This sheet closes the bottom of a switchgear cabinet against dust and splashes, and passes all its cables. 300 a year. Positions are from the cabinet's centre, x to the right and y to the rear.

- It lies on the frame's lower lips, 28 wide. Their outer edges are at x ±490 and y -375 and 390. Posts 45 square stand in the corners.
- Three removable cable plates, 580 x 148, centred at x 94 and y -53, 97 and 272. Each takes the single-core cables of all four poles of one circuit.
- Each plate is held by eight 5.5 tapping screws, at x ±93 and ±279, y ±64 from its centre.
- Two steel angles are welded under the floor between the cable plates, with their feet at y 14.5 to 29.5 and 177 to 192. Their ends stand on the frame, and they stiffen the strips between the openings.
- Four M20 glands at x 290, 330, 370 and 410, y -265.
- A guard's foot: 5.5 tapping screws at x ±250, y -166. The guard shuts the cable plates off from the front.
- The earth bar runs across in front of the guard, at y -230. It takes the earth cables of the three circuits, of 2,000 A each.
- A door keeper is screwed through into the frame at x -412.5 and -337.5, y -357.5.

The floor is a flat sheet with many openings, so it is laser cut from 1.5 mm galvanised steel and needs no tool.

It measures 972 x 757, which laps 24 mm onto the lips and leaves their outer 4 mm free for the weld. The corners are notched to clear the posts by 0.5 mm. The weld is a row of stitches; seam sealer closes the joint between them and the gaps at the posts, which would otherwise let in dust and water.

Each cable plate gets one window of 540 x 108, so the plate laps 20 mm all round for its seal. All four conductors of a circuit pass through the same window. Their currents add up to nothing, and the steel round it isn't heated as it would be round a single core.

The holes follow their screws. Where a tapping screw bites in the floor itself, the hole is 4.3. The two keeper holes are 6.6, because those screws bite in the frame below. The gland holes are 20.3 for M20 and 40.3 for M40.

The earth cables have six holes of their own for M40 glands, at x ±35, ±105 and ±175, y -265, below the earth bar. The guard bars their way from the cable plates to the bar, and the M20 glands in front of it only take cables up to about 12 mm thick. An earth conductor has about a quarter of its phase's copper, here 400 of 1,600 mm2. That is two cables of 240 mm2 for each circuit, each nearly 30 mm thick. Holes left unused are plugged.

The model, in CadQuery:

```python
"""Floor. Welded on the lower rails. It has a window under each row of cable lugs, four gland holes M20 for the control cables and six M40 for the earth cables."""

import cadquery as cq

BOTH = (-1, 1)
CLEAR = {3: 3.4, 4: 4.5, 5: 5.5, 6: 6.6, 8: 9, 10: 11, 12: 13.5}
SHEET = 1.5
FRAME_X, FRAME_FRONT, FRAME_REAR = 490, -375, 390
FRAME_Y, FRAME_DEPTH = (FRAME_FRONT + FRAME_REAR) / 2, FRAME_REAR - FRAME_FRONT
PROFILE = 45
LIP_ROW = 17.5
GRID = 25
GRID_HOLE = 4.3
GLAND_X = (290, 330, 370, 410)
EARTH_GLAND_X = (-175, -105, -35, 35, 105, 175)  # two cables of 240 mm2 for each circuit, in front of the guard
GLAND_Y = -265
GLAND_WINDOW = (540, 108)
GLAND_SCREWS = [(k * 93, s * 64) for k in (-3, -1, 1, 3) for s in BOTH]
CROSS_RAIL = (40, 60)
KEEPER_X = -375
KEEPER_SCREWS = 3 * GRID
SWITCH_X = -198
SWITCH_Y = 22
DECK = 150
POLES = 4
POLE_PITCH = 126
MECHANISM_WIDTH = 80
POLE_X = [SWITCH_X + MECHANISM_WIDTH / 2 + POLE_PITCH * (k + 0.5) for k in range(POLES)]
MAINS_Y, GENERATOR_Y = SWITCH_Y - DECK / 2, SWITCH_Y + DECK / 2
BASE_SHEET = 3
TERMINAL = 15
BAR = 8
PACK = TERMINAL / 2 + BAR
INSULATOR = 50
SWITCH_RAIL_Y = SWITCH_Y + DECK + BASE_SHEET + CROSS_RAIL[0] / 2
LOAD_Y = SWITCH_RAIL_Y + CROSS_RAIL[0] / 2 + INSULATOR + PACK
GLAND_PLATES = [(sum(POLE_X) / POLES, y) for y in (MAINS_Y, GENERATOR_Y, LOAD_Y - 8.5)]  # under the three rows of cable lugs
LOWER_GUARD_SCREWS = [(s * 250, -166) for s in BOTH]


def span(size, middle=0):
    return middle - size / 2, middle + size / 2


x, y, notch_x, notch_y = FRAME_X - 4, FRAME_DEPTH / 2 - 4, FRAME_X - PROFILE - 0.5, FRAME_DEPTH / 2 - PROFILE - 0.5
half = [(notch_x, -y), (notch_x, -notch_y), (x, -notch_y), (x, notch_y), (notch_x, notch_y), (notch_x, y)]

windows = (
    cq.Workplane("XY")
    .pushPoints(GLAND_PLATES)
    .rect(*GLAND_WINDOW)
    .extrude(SHEET)
    .edges("|Z")
    .fillet(6)
)

floor = (
    cq.Workplane("XY")
    .polyline([(s * a, FRAME_Y + s * b) for s in BOTH for a, b in half])
    .close()
    .extrude(SHEET)
    .edges("|Z")
    .fillet(1)
    .cut(windows)
    .faces(">Z")
    .workplane(origin=(0, 0, 0))
    .pushPoints([(x + a, y + b) for x, y in GLAND_PLATES for a, b in GLAND_SCREWS] + LOWER_GUARD_SCREWS)
    .hole(GRID_HOLE)
    .pushPoints([(x, FRAME_FRONT + LIP_ROW) for x in span(KEEPER_SCREWS, KEEPER_X)])
    .hole(CLEAR[6])
    .pushPoints([(x, GLAND_Y) for x in GLAND_X])
    .hole(20.3)
    .pushPoints([(x, GLAND_Y) for x in EARTH_GLAND_X])
    .hole(40.3)
)

result = floor
```
